We need a spring contact for the front end of an AA cell in a small battery submarine; the same part must serve a plus or a minus pole. Two per craft, so 200,000 a year.

Datum: the centre of the cell's front face. The contact mounts on a 4.4 mm round post with a 1.65 mm pilot for a 2 mm screw. The post's top is 13.2 above the datum and its centre 2.4 behind it. The contact comes down through a slot 6.3 wide, ahead of the cell; a wall stands 3.2 ahead of the cell's face. Cells run from 49.2 to 50.5 long, and the force has to stay between 1 and 5 N. Hard stops catch the cell 0.7 past its nominal place.

A wire of 0.6 mm is soldered on behind the screw. Current is up to 1 A. The compartment is dry, but wet hands change the cells.

The force must survive many cell changes in a space 3.2 mm deep, so the contact is one long leaf bent from spring strip. Stainless 301 resists damp fingers, and nickel plating makes it solderable. A progressive die suits 200,000 a year.

The strip is 0.3 x 6 mm. The foot lies on the post with a 2.2 mm screw hole, and a 1 mm hole 3 mm behind it for the wire. The leaf turns down through 100°, so it leans toward the cell, and a 40° bend at its end gives a rounded crest that touches the pole on its centre. The short tip turns away, so a cell cannot catch on it.

At 5 N the stress at the foot is 5 x 13.2 / 0.09 = 730 MPa. With the cell on its hard stop it is an estimated 820 MPa, which hard-rolled 301 still bears. The shape is given as it sits against a nominal cell, 50.3 long. Formed like that it would not press at all, so the die must bend the leaf 8° further, to 108° when free. That sets the crest 1.7 mm further back. At an estimated 2.3 N/mm the force is then about 4 N on a nominal cell, 1.4 N on the shortest and 4.4 N on the longest.

The model, in OpenSCAD:

```openscad
/*
Cell contact. The origin is the centre of the screw hole, on the foot's underside;
X runs back and Z up, so the brief's datum lies at (-2.4, 0, -13.2).
*/

$fn = 96;

SCREW_HOLE = 2.2;
CELL_LENGTH = 50.3;
CELL_Z = -5;
STRIP = 0.3;
BEND_R = 1.2;
CONTACT_WIDTH = 6;
CONTACT_X = 29;
CONTACT_Z = 8.2;
DIMPLE_H = 0.7;
LEAF_BEND = 100;
TIP_BEND = 40;
TIP_LENGTH = 1.5;
FOOT_LENGTH = 4.2;
TAB_HOLE = [3, 1];  // x, diameter
COVER_FRONT = 77.9;
CELL_END = COVER_FRONT - STRIP - DIMPLE_H;
CELL_FRONT = CELL_END - CELL_LENGTH;

// The leaf's bends, from the screw hole: where the first begins, and the straight between the two.
mid = BEND_R + STRIP / 2;
lean = LEAF_BEND - 90;
drop = CONTACT_Z + STRIP / 2 - CELL_Z;
straight = (drop - mid * (1 + sin(lean)) - mid * sin(lean)) / cos(lean);
crest = -mid * cos(lean) + straight * sin(lean) + mid * (1 - cos(lean)) + STRIP / 2;
start = CELL_FRONT - CONTACT_X - crest;

// Centres of the two bends, in X and Z.
knee_centre = [start, -BEND_R];
crest_centre = knee_centre - 2 * mid * polar(lean) + straight * polar(lean - 90);

function polar(angle) = [cos(angle), sin(angle)];

function arc(centre, r, from, to) =
    let (steps = ceil(abs(to - from) * $fn / 360))
    [for (i = [0:steps]) centre + r * polar(from + (to - from) * i / steps)];

function reverse(points) = [for (i = [len(points) - 1:-1:0]) points[i]];

// One face of the strip, from the foot's end to the tip.
function face(knee_r, crest_r) = concat(
    [[FOOT_LENGTH, knee_centre.y + knee_r]],
    arc(knee_centre, knee_r, 90, 90 + LEAF_BEND),
    arc(crest_centre, crest_r, lean, lean - TIP_BEND),
    [crest_centre + crest_r * polar(lean - TIP_BEND)
        + TIP_LENGTH * polar(lean - TIP_BEND - 90)]
);

module strip_profile() {
    polygon(concat(
        face(BEND_R + STRIP, BEND_R),
        reverse(face(BEND_R, BEND_R + STRIP))
    ));
}

module contact() {
    difference() {
        rotate([90, 0, 0])
            linear_extrude(height = CONTACT_WIDTH, center = true)
                strip_profile();
        cylinder(d = SCREW_HOLE, h = 2, center = true);
        translate([TAB_HOLE[0], 0, 0])
            cylinder(d = TAB_HOLE[1], h = 2, center = true);
    }
}

contact();
```
